A servo's gear deck holds the motor, the lower ends of the gear pins and the output's lower bearing. Datum: centre of its lower rim, z up; mm.

- Layers below and above: 20.2 x 40.5, walls 1.2; upper rim z 6.5.
- Four 2 mm screws pass at (±8.1, ±18.25).
- Axis (0, -10.3): motor face z 2, boss 5.5 x 1.2, M1.6 threads at x ±5.5, pinion 4.44 across up to z 6. Above it, a 2 mm pin carries a bell-shaped gear, 8.2 inside, whose hub ends at z 10.7.
- Axis (0, -0.7): bush 3.5 x 1.8, top z 4.5; wheel 16 across, z 4.6 to 5.8, meshing with the motor pinion.
- Axis (0, 10.1): bearing 6 x 10 x 2.5, z 6.4 to 8.9, loaded with 95 N; potentiometer below, face z 2, sleeve 4 x 1 on it, 3 mm shaft rising through the bearing, screws at x ±6.8.
- 100,000 a year.

Three shaft axes and the motor meet in this piece, so one moulding can fix every gear centre. Glass-filled nylon is stiff enough, and all features open along z.

The floor is 1.4 mm thick. A drafted pocket, 5.54 mm at its mouth, centres the motor's 5.5 mm boss. Above it a 7.5 mm hood covers the pinion and is cut open where the wheel meshes. A 5.2 mm boss on the hood grips the upper pin 3.6 mm deep and ends 0.1 mm below the bell gear's hub.

The bearing sits on a hollow post, 6.04 mm across for a press fit and bored 3.2 mm for the potentiometer's shaft. The wheel comes within 2.8 mm of that axis, so the post is relieved on that side. With 95 N acting 4.25 mm above the floor, bending stays below 30 MPa, even without the ribs that tie the post to the side walls.

Tabs locate the layers above and below. The upper ones have only 0.01 mm of play, since that layer carries the shafts' other ends.

The part in CadQuery (millimetres):

```python
"""Gear deck."""

import math
import cadquery as cq

CASE_W, CASE_L, CORNER_R = 20.2, 40.5, 0.7
WALL, DRAFT = 1.2, 0.6
DECK_Z = 20.4
COVER_Z = 26.9
INNER_X, INNER_Y = CASE_W / 2 - WALL, CASE_L / 2 - WALL
OUTPUT_Y, MIDDLE_Y = 10.1, -0.7
MOTOR_Y = -10.3
SCREW_INSET = 2
SCREW_X, SCREW_Y = CASE_W / 2 - SCREW_INSET, CASE_L / 2 - SCREW_INSET
SCREW_HOLE = 2.2
TAB_T, TAB_W, TAB_H, TAB_LEAD, CASE_PLAY = 0.9, 2, 1, 10, 0.1
END_TAB_X, CASE_TAB_Y, COVER_TAB_Y = 4.7, -3.3, 13.8
COVER_TAB_H, COVER_PLAY = 1.5, 0.01  # the top cover is a push fit on the deck's tabs, since the two share every shaft
END_PLAY = 0.1
GEAR_1_Z = 25
PINION_2_Z = 31.1
PIN_D = 2
PIN_TOP_Z = 37.4
HOOD_PIN_L = 10
BUSH_D = 3.5
BUSH_L = 1.8
BUSH_BOSS_D, BUSH_PRESS, BUSH_PROUD, HOOD_PRESS = 5.8, 0.03, 0.2, 0.02
LOWER_BUSH_Z = GEAR_1_Z - END_PLAY - BUSH_L
OUTPUT_Z = 26.8
BEARING_BORE = 6
BEARING_W = 2.5
INNER_LAND_D = 7.2
POST_D = BEARING_BORE + 0.04
SEAT_LEAD = 0.3
MOUTH = 0.4
POST_TOP_Z = OUTPUT_Z + BEARING_W
MOTOR_Z = 22.4
MOTOR_BOSS_D = 5.5
MOTOR_BOSS_PLAY = 0.04  # at the mouth of the deck's drafted pocket, which centres the boss and so sets the first mesh
MOTOR_SCREW_X = 5.5
MOTOR_SCREW_HOLE = 1.8
POT_EAR_W = 3.4
POT_SLEEVE_D = 4
POT_SLEEVE_H = 1
POT_SCREW_X = 6.8
POT_PILOT = 1.35
DECK_T, HOOD_D, HOOD_ROOF_Z, HOOD_BOSS_D, WHEEL_1_ROOM_R = 1.4, 7.5, 26.7, 5.2, 8.2
DECK_TOP_Z, HOOD_Z = MOTOR_Z + DECK_T, PINION_2_Z - END_PLAY
POST_BORE, POST_RIB_T, POST_RIB_Z, PILOT_PLAY = 3.2, 1, 26.4, 0.1


def at(z, y=0):
    """The workplane at any level of the product, for a piece whose origin lies at DECK_Z."""
    return cq.Workplane("XY", origin=(0, y, z - DECK_Z))


def narrowing(height, angle=DRAFT):
    """How far a drafted wall moves inward over this height."""
    return abs(height) * math.tan(math.radians(angle))


def drafted(r, y, z, top_z, angle=DRAFT):
    """A round body that narrows upward by the mould's draft (widening, if that is negative)."""
    height = top_z - z
    return cq.Workplane(
        obj=cq.Solid.makeCone(r, r - height * math.tan(math.radians(angle)), height, cq.Vector(0, y, z - DECK_Z))
    )


def seat(d, depth, mouth_d, angle=30):
    """A flat-bottomed hole that goes down from z = 0, with a lead-in at this angle to its axis."""
    lead = (mouth_d - d) / 2 / math.tan(math.radians(angle))
    return (
        cq.Workplane("XZ")
        .polyline([(0, 0), (0, -depth), (d / 2, -depth), (d / 2, -lead), (mouth_d / 2, 0)])
        .close()
        .revolve(360, (0, 0, 0), (0, 1, 0))
    )


def room_outline(plan, inset=0):
    """The inside of a moulded layer, between its walls and its four screw columns."""
    wall_x, wall_y = INNER_X - inset, INNER_Y - inset
    column_r, corner_r = SCREW_INSET + inset, 0.3 - inset
    column_x, column_y = SCREW_X - column_r, SCREW_Y - column_r
    diagonal = math.sqrt(0.5)
    bulge = corner_r * (1 - diagonal)
    quarter = [
        (wall_x, column_y - corner_r),
        (wall_x - bulge, column_y - bulge),
        (wall_x - corner_r, column_y),
        (SCREW_X, column_y),
        (SCREW_X - column_r * diagonal, SCREW_Y - column_r * diagonal),
        (column_x, SCREW_Y),
        (column_x, wall_y - corner_r),
        (column_x - bulge, wall_y - bulge),
        (column_x - corner_r, wall_y),
    ]
    points = []
    for sx, sy in [(1, 1), (-1, 1), (-1, -1), (1, -1)]:
        points += [(sx * x, sy * y) for x, y in quarter[:: sx * sy]]
    plan = plan.moveTo(*points[0]).threePointArc(points[1], points[2])
    for i in range(3, len(points), 3):
        plan = plan.lineTo(*points[i]).threePointArc(points[i + 1], points[i + 2])
    return plan.close()


def room(z, height):
    """The room drawn up or down by height from level z, narrowing as it goes."""
    start = room_outline(at(z))
    return room_outline(start.workplane(offset=height), narrowing(height)).loft(ruled=True)


def tabs(side_ys, ends, z, height, angle=DRAFT, root=0, play=CASE_PLAY):
    """Locating tabs along both sides and at the ends; root widens them into the wall that carries them."""
    inset = play + (TAB_T - root) / 2
    plans = [(side * (INNER_X - inset), y, TAB_T + root, TAB_W) for side in (-1, 1) for y in side_ys]
    plans += [(side * END_TAB_X, end * (INNER_Y - inset), TAB_W, TAB_T + root) for side in (-1, 1) for end in ends]
    less = 2 * narrowing(height, angle)
    return [
        cq.Workplane("XY", origin=(x, y, z - DECK_Z))
        .rect(w, l)
        .workplane(offset=height)
        .rect(w - less, l - less)
        .loft(ruled=True)
        for x, y, w, l in plans
    ]


def wheel_1_room(top_z, r=WHEEL_1_ROOM_R):
    """The room that wheel 1 needs above the deck."""
    return drafted(r, MIDDLE_Y, DECK_TOP_Z, top_z, -DRAFT)


def bush_seat():
    return seat(BUSH_D - BUSH_PRESS, BUSH_L - BUSH_PROUD, BUSH_D + MOUTH)


def pinion_room():
    """The room in the deck's hood for the motor's boss and pinion, from the deck's underside up."""
    return drafted(MOTOR_BOSS_D / 2 + MOTOR_BOSS_PLAY / 2, MOTOR_Y, MOTOR_Z, HOOD_ROOF_Z)


def bearing_post():
    """The deck's post for the lower bearing, relieved on the side where wheel 1 passes."""
    foot, top = DECK_TOP_Z - DECK_Z, POST_TOP_Z - DECK_Z
    return (
        cq.Workplane("XZ", origin=(0, OUTPUT_Y, 0))
        .polyline([
            (0, foot),
            (POST_D / 2 + 0.04, foot),
            (POST_D / 2, OUTPUT_Z - DECK_Z),
            (POST_D / 2, top - SEAT_LEAD),
            (POST_D / 2 - SEAT_LEAD, top),
            (0, top),
        ])
        .close()
        .revolve(360, (0, 0, 0), (0, 1, 0))
        .cut(wheel_1_room(POST_TOP_Z))
    )


deck = (
    cq.Workplane("XY")
    .placeSketch(cq.Sketch().rect(CASE_W, CASE_L).vertices().fillet(CORNER_R))
    .extrude(COVER_Z - DECK_Z, taper=DRAFT)
    .rotate((0, 0, 0), (1, 0, 0), 180)
    .translate((0, 0, COVER_Z - DECK_Z))
    .cut(room(COVER_Z, DECK_TOP_Z - COVER_Z))
    .cut(room(DECK_Z, MOTOR_Z - DECK_Z))
)

# Tabs down into the middle case and up into the top cover
upper = ([-COVER_TAB_Y, COVER_TAB_Y], [-1, 1], COVER_Z)
for tab in (
    tabs([CASE_TAB_Y], [1], DECK_Z, MOTOR_Z - DECK_Z, -DRAFT, root=0.4)
    + tabs([CASE_TAB_Y], [1], DECK_Z, -TAB_H, TAB_LEAD)
    + tabs(*upper, DECK_TOP_Z - COVER_Z, -DRAFT, root=0.4, play=COVER_PLAY)
    + tabs(*upper, COVER_TAB_H, play=COVER_PLAY)
):
    deck = deck.union(tab)
deck = deck.faces(">Z").edges().chamfer(SEAT_LEAD)

# Hood over the motor pinion, open toward wheel 1; gear 2's pin is pressed deep into the round boss on it
hood_top_z = HOOD_ROOF_Z + DECK_T
hood = drafted(HOOD_D / 2, MOTOR_Y, DECK_TOP_Z, hood_top_z).cut(wheel_1_room(hood_top_z))
pin_seat = seat(PIN_D - HOOD_PRESS, HOOD_Z - PIN_TOP_Z + HOOD_PIN_L, PIN_D + MOUTH)
deck = (
    deck.union(hood)
    .union(drafted(HOOD_BOSS_D / 2, MOTOR_Y, HOOD_ROOF_Z, HOOD_Z))
    .cut(pinion_room())
    .cut(pin_seat.translate((0, MOTOR_Y, HOOD_Z - DECK_Z)))
    .copyWorkplane(at(DECK_TOP_Z, MOTOR_Y))
    .pushPoints([(-MOTOR_SCREW_X, 0), (MOTOR_SCREW_X, 0)])
    .hole(MOTOR_SCREW_HOLE, DECK_T)
)

# Boss for the middle pin's bush
boss_z = LOWER_BUSH_Z + BUSH_L - BUSH_PROUD
deck = deck.union(drafted(BUSH_BOSS_D / 2, MIDDLE_Y, DECK_TOP_Z, boss_z)).cut(
    bush_seat().translate((0, MIDDLE_Y, boss_z - DECK_Z))
)

# Hollow post for the lower bearing, with a shoulder on the side away from wheel 1
shoulder = drafted(INNER_LAND_D / 2, OUTPUT_Y, DECK_TOP_Z, OUTPUT_Z).cut(
    wheel_1_room(OUTPUT_Z, WHEEL_1_ROOM_R + 0.7)
)
deck = deck.union(bearing_post()).union(shoulder)

# Ribs from the post to the walls, with bosses for the potentiometer's screws
rib_plan = (
    cq.Sketch()
    .rect(2 * POT_SCREW_X, POST_RIB_T)
    .push([(-POT_SCREW_X - 0.5, 0), (POT_SCREW_X + 0.5, 0)])
    .rect(POT_EAR_W + 1, POT_EAR_W)
    .reset()
    .clean()
    .vertices(">Y or <Y")
    .fillet(1)
    .reset()
)
ribs = at(DECK_TOP_Z, OUTPUT_Y).placeSketch(rib_plan).extrude(POST_RIB_Z - DECK_TOP_Z, taper=DRAFT)
sleeve_seat = (
    seat(POT_SLEEVE_D + PILOT_PLAY, POT_SLEEVE_H + END_PLAY, POT_SLEEVE_D + MOUTH)
    .rotate((0, 0, 0), (1, 0, 0), 180)
    .translate((0, OUTPUT_Y, MOTOR_Z - DECK_Z))
)
deck = (
    deck.union(ribs)
    .cut(sleeve_seat)
    .copyWorkplane(at(HOOD_Z))
    .pushPoints([(0, OUTPUT_Y)])
    .hole(POST_BORE)
    .copyWorkplane(at(HOOD_Z))
    .pushPoints([(-POT_SCREW_X, OUTPUT_Y), (POT_SCREW_X, OUTPUT_Y)])
    .hole(POT_PILOT)
    .copyWorkplane(at(HOOD_Z))
    .rarray(2 * SCREW_X, 2 * SCREW_Y, 2, 2)
    .hole(SCREW_HOLE)
)

result = deck
```
